This is the watertight rear part of a sewer crawler's camera head, hung in the arms of a lift. Datum: the lens axis and the head's rear plane; distances run forward.

- Two 8 mm cross pins: 14.5 mm above the axis at 6 mm, and 14.5 mm below it at 35 mm. Their holes are wet. Arms with 8 mm end radius swing beside the head, from 24.5 mm off the axis, with 0.5 mm washers inside them.
- Front bezel: 62 mm across, shoulder at 82 mm, spigot 58 x 9 mm with O-ring, 2 mm dowel 27 mm below the axis. Two M4 x 90 screws from behind, on a 45.4 mm circle, draw it home; seen from behind, one lies 15 degrees to the left of straight up, the other opposite.
- Camera board 32 mm square, M2 holes 28 x 28 mm, on 6 mm posts. Its lens ends 28.6 mm from the board's back; the window is at 89 mm. Behind the board, its header and plug, 8 x 5.5 mm, reach back 9.6 mm on the axis.
- M8 cable gland and M5 test port at the rear.
- 5 m of water.
- 150 a year.

The window fixes the inside. Lens, board and posts take 34.6 mm, so a floor at 53.5 mm leaves 0.9 mm before the glass. The chamber there is 50 mm wide, which clears the board's corners, and the mouth is bored to 58 mm for the spigot, leaving a 2 mm wall.

I turn the barrel from 6061, 62 mm across, and mill four flats from the back. The side flats are 48 mm apart, to seat the arms' washers, and 48 mm long: the arm ends reach 43 mm, and the corner radius takes 5.

The lower pin hole is wet and close to the cable's way. There I narrow the bore to 14 mm, which leaves 3.4 mm of wall; the 18 mm used ahead of it, for the plug, would leave 1.4. The long screw holes pass the pin holes with only 1.1 mm between, so they need careful drilling and a leak test. Both pin holes are reamed in one set-up, to keep them parallel.

The part in FreeCAD (millimetres):

```python
"""Camera barrel. z = 0 is its back, +y is up."""

import math
import FreeCAD as App
import Part
from FreeCAD import Vector

PITCH = {2: 0.4, 3: 0.5, 4: 0.7, 5: 0.8, 6: 1, 8: 1.25, 10: 1.5}
CLEAR = {2: 2.4, 3: 3.4, 4: 4.5, 5: 5.5, 10: 10.5}
EDGE = 0.5  # lead-in chamfer
DOWEL_SPARE = 1
TEST_PORT = 5
PIVOT_STEP = 29
PIN_HOLE = 8.1
CAMERA_D = 62
BARREL_L = 82
CAMERA_FLAT_X, CAMERA_FLAT_Z, CAMERA_FLAT_L, CAMERA_FLAT_R, CAMERA_PIN_AT = 24, 28, 48, 5, 6
CAMERA_PINS = [(PIVOT_STEP / 2, CAMERA_PIN_AT), (-PIVOT_STEP / 2, CAMERA_PIN_AT + PIVOT_STEP)]
MOUTH_D = 58
MOUTH_BORE = 50
BEZEL_SPIGOT_L = 9
BEZEL_DOWEL_D = 2
BEZEL_DOWEL_L = 8
BEZEL_DOWEL_OUT = 3.5
BEZEL_DOWEL_AT = (0, -27)
BARREL_SHOULDER = BARREL_L - BEZEL_SPIGOT_L - 0.5
TIE_PCD = 45.4
TIE_ANGLE = 75
TIE_SEAL_T = 1
TIE_SEAT_D = 7.5
CAMERA_PORT_UP = 4.5
BARREL_FLOOR, WIRE_BORE, WIRE_BORE_FROM, CAMERA_GLAND_DOWN, CAMERA_GLAND_TAP, CAMERA_GLAND_DRILL = 53.5, 18, 13, 8, 9, 24
CABLE_WAY, PLUG_ROOM_FROM = 14, 42  # the bore narrows beside the lower pivot hole, which is wet
BARREL_OUTSIDE = [(CAMERA_D, 0, EDGE), (CAMERA_D, BARREL_L, 0.3)]
BARREL_INSIDE = [(0, WIRE_BORE_FROM), (CABLE_WAY, WIRE_BORE_FROM), (CABLE_WAY, PLUG_ROOM_FROM), (WIRE_BORE, PLUG_ROOM_FROM), (WIRE_BORE, BARREL_FLOOR, EDGE), (MOUTH_BORE, BARREL_FLOOR),
                 (MOUTH_BORE, BARREL_SHOULDER), (MOUTH_D, BARREL_SHOULDER), (MOUTH_D, BARREL_L, EDGE)]
MODULE_HOLES = 28
M2_TAP, M2_DRILL = 5.2, 6.2

X, Z = Vector(1, 0, 0), Vector(0, 0, 1)


def circle_of(pcd, count, start=0):
    angles = [math.radians(start + 360 * k / count) for k in range(count)]
    return [(pcd / 2 * math.cos(a), pcd / 2 * math.sin(a)) for a in angles]


def section(outside, inside=None):
    """Half section of a turned piece about z. A corner is (diameter, z); a third number is its chamfer."""
    inside = inside or [(0, outside[0][1]), (0, outside[-1][1])]
    corners = outside + inside[::-1]
    points = []
    for k, c in enumerate(corners):
        corner = Vector(c[0] / 2, 0, c[1])
        if len(c) == 3:
            for other in (corners[k - 1], corners[(k + 1) % len(corners)]):
                way = Vector(other[0] / 2, 0, other[1]) - corner
                way.normalize()
                points.append(corner + way * c[2])
        else:
            points.append(corner)
    return Part.Face(Part.makePolygon(points + points[:1]))


def tapped_hole(size, thread, drill):
    """A blind tapped hole down from z = 0, with its drill's point."""
    core = size - PITCH[size]
    tip = -drill - core / 2 * math.tan(math.radians(20))
    half = section([(0.01, tip), (core, -drill), (core, -thread), (size, -thread), (size, 0)])
    return half.revolve(Vector(0, 0, 0), Z, 360)


def module_holes():
    return circle_of(MODULE_HOLES * math.sqrt(2), 4, 45)


def tie_screws():
    return circle_of(TIE_PCD, 2, TIE_ANGLE)


barrel = section([(0, 0)] + BARREL_OUTSIDE, BARREL_INSIDE).revolve(Vector(0, 0, 0), Z, 360)

for angle, flat in ((0, CAMERA_FLAT_X), (180, CAMERA_FLAT_X), (90, CAMERA_FLAT_Z), (270, CAMERA_FLAT_Z)):
    block = Part.makeBox(CAMERA_D / 2, CAMERA_D, 2 * CAMERA_FLAT_L, Vector(flat, -CAMERA_D / 2, -CAMERA_FLAT_L))
    block = block.makeFillet(CAMERA_FLAT_R, [e for e in block.Edges if abs(e.Length - CAMERA_D) < 1e-6])
    barrel = barrel.cut(block.rotated(Vector(0, 0, 0), Z, angle))

for y, z in CAMERA_PINS:
    barrel = barrel.cut(Part.makeCylinder(PIN_HOLE / 2, 2 * CAMERA_D, Vector(-CAMERA_D, y, z), X))

gland = tapped_hole(8, CAMERA_GLAND_TAP, CAMERA_GLAND_DRILL).rotated(Vector(0, 0, 0), X, 180)
barrel = barrel.cut(gland.translated(Vector(0, -CAMERA_GLAND_DOWN, 0)))

module_hole = tapped_hole(2, M2_TAP, M2_DRILL)
for x, y in module_holes():
    barrel = barrel.cut(module_hole.translated(Vector(x, y, BARREL_FLOOR)))

for x, y in tie_screws():
    screw = Part.makeCylinder(CLEAR[4] / 2, BARREL_FLOOR, Vector(x, y, 0))
    seat = Part.makeCylinder(TIE_SEAT_D / 2, TIE_SEAL_T, Vector(x, y, 0))
    barrel = barrel.cut(screw.fuse(seat))

barrel = barrel.cut(Part.makeCylinder(TEST_PORT / 2, WIRE_BORE_FROM, Vector(0, CAMERA_PORT_UP, 0)))

dowel_depth = BEZEL_DOWEL_L - BEZEL_DOWEL_OUT + DOWEL_SPARE
barrel = barrel.cut(Part.makeCylinder(BEZEL_DOWEL_D / 2, dowel_depth, Vector(*BEZEL_DOWEL_AT, BARREL_SHOULDER - dowel_depth)))

result = barrel.removeSplitter()
Part.show(result)
```
